- Job: cover the outer end of a robot's elbow joint and set the preload of its tapered roller bearing.
- Datum: the machined face of the arm's ear, 200 mm across; inward is negative.
- The ear's bore is 109.97 mm, 0.03 mm tight on the bearing's 110 mm outer ring. The bearing is a 32212, drawn 30 mm wide; its outer ring ends at -7 mm. A shim, 98 to 109.5 mm across and 1 mm thick before peeling, lies on it.
- The turning inner ring also ends at -7 mm and its shaft at -8 mm. Neither may be touched.
- Six M8 threads, 18 mm deep, lie on a 150 mm circle.
- The bearing pushes outward with up to about 15 kN.
- Grain dust outside; the joint stands at head height, so no sharp or proud parts.
- Quantity: 600 a year, one for each side of the joint.

The bearing's whole outward thrust ends on this cap, so it is a solid steel disc rather than a pressed cover. C45 is turned from a slug, drilled on the mill, tumbled and blackened.

A rim 6.5 mm deep enters the bore and meets the shim at -6.5 mm. Peeling the shim sets the preload, so that the cap needs no fitting of its own. A 32212 is in fact 29.75 mm wide, so its outer ring ends at -7.25 mm and the shim is peeled to about 0.75 mm, with some to spare either way. A rim 6 mm deep would leave a gap of 1.25 mm: even the whole shim would leave the joint 0.25 mm loose at each end, and peeling would only add play. The rim is 109.93 mm across outside and 98 mm inside, so it presses on the outer ring only. Inside it the face is at -2 mm, which leaves 5 mm to the turning inner ring.

The disc is 190 mm across and 15 mm thick, with a 5 mm radius on its outer edge. Six M8 screws share the 15 kN at 2.5 kN each. Their heads end 1 mm below the surface in 16 mm counterbores. There is no hole in the middle for dust to enter.

CAD program (FreeCAD, mm):

```python
"""Elbow cap."""

import math

import FreeCAD as App
import Part
from FreeCAD import Vector

UP = Vector(0, 0, 1)
CLEAR = {3: 3.4, 4: 4.5, 5: 5.5, 6: 6.6, 8: 9, 10: 11, 12: 13.5, 16: 17.5, 20: 22}
HEAD = {3: 5.5, 4: 7, 5: 8.5, 6: 10, 8: 13, 10: 16, 12: 18, 16: 24, 20: 30}


def polar(radius, angle):
    return radius * math.cos(math.radians(angle)), radius * math.sin(math.radians(angle))


def circle_of(count, d, start=0.0):
    return [polar(d / 2, start + 360 * k / count) for k in range(count)]


def sunk(face, spots, size, grip, above, room=3):
    """Clearance holes whose screw heads bear on a counterbore at height `face`, `room` larger than they are."""
    solids = []
    for x, y in spots:
        solids.append(Part.makeCylinder((HEAD[size] + room) / 2, above, Vector(x, y, face)))
        solids.append(Part.makeCylinder(CLEAR[size] / 2, grip + 1, Vector(x, y, face - grip - 1)))
    return solids


PLAY, PRESS = 0.04, 0.03  # a spigot is so much under size; a shank or a bearing cup in a casting is so much tight
RIM_END = -6.5  # 0.75 from the outer ring of a 29.75 wide bearing: a 1 mm shim is peeled to fit, which sets the preload
ELBOW_CAP = [(0, -2), (98, -2), (98, RIM_END), (110 - PRESS - PLAY, RIM_END, 1), (110 - PRESS - PLAY, 0), (190, 0, 0.5), (190, 15, -5), (0, 15)]
CAP_SCREWS = circle_of(6, 150)


def half_section(profile):
    """A face through square corners, given by diameter and height, chamfered (+) or rounded (-) where they say so."""
    spots = [Vector(p[0] / 2, 0, p[1]) for p in profile]
    path = []
    for k, (point, here) in enumerate(zip(profile, spots)):
        if len(point) == 2:
            path.append([here])
            continue
        size = abs(point[2])
        a = (spots[k - 1] - here).normalize() * size
        b = (spots[(k + 1) % len(spots)] - here).normalize() * size
        if point[2] > 0:
            path.append([here + a, here + b])
        else:
            path.append([here + a, here + (a + b) * (1 - math.sqrt(0.5)), here + b])

    edges = []
    for corner, following in zip(path, path[1:] + path[:1]):
        if len(corner) == 2:
            edges.append(Part.LineSegment(*corner).toShape())
        elif len(corner) == 3:
            edges.append(Part.Arc(*corner).toShape())
        edges.append(Part.LineSegment(corner[-1], following[0]).toShape())
    return Part.Face(Part.Wire(edges))


ELBOW_CAP_HOLES = sunk(6, CAP_SCREWS, 8, 6, 10)

piece = half_section(ELBOW_CAP).revolve(Vector(0, 0, 0), UP, 360)
piece = piece.cut(ELBOW_CAP_HOLES)

result = piece
Part.show(result)
```
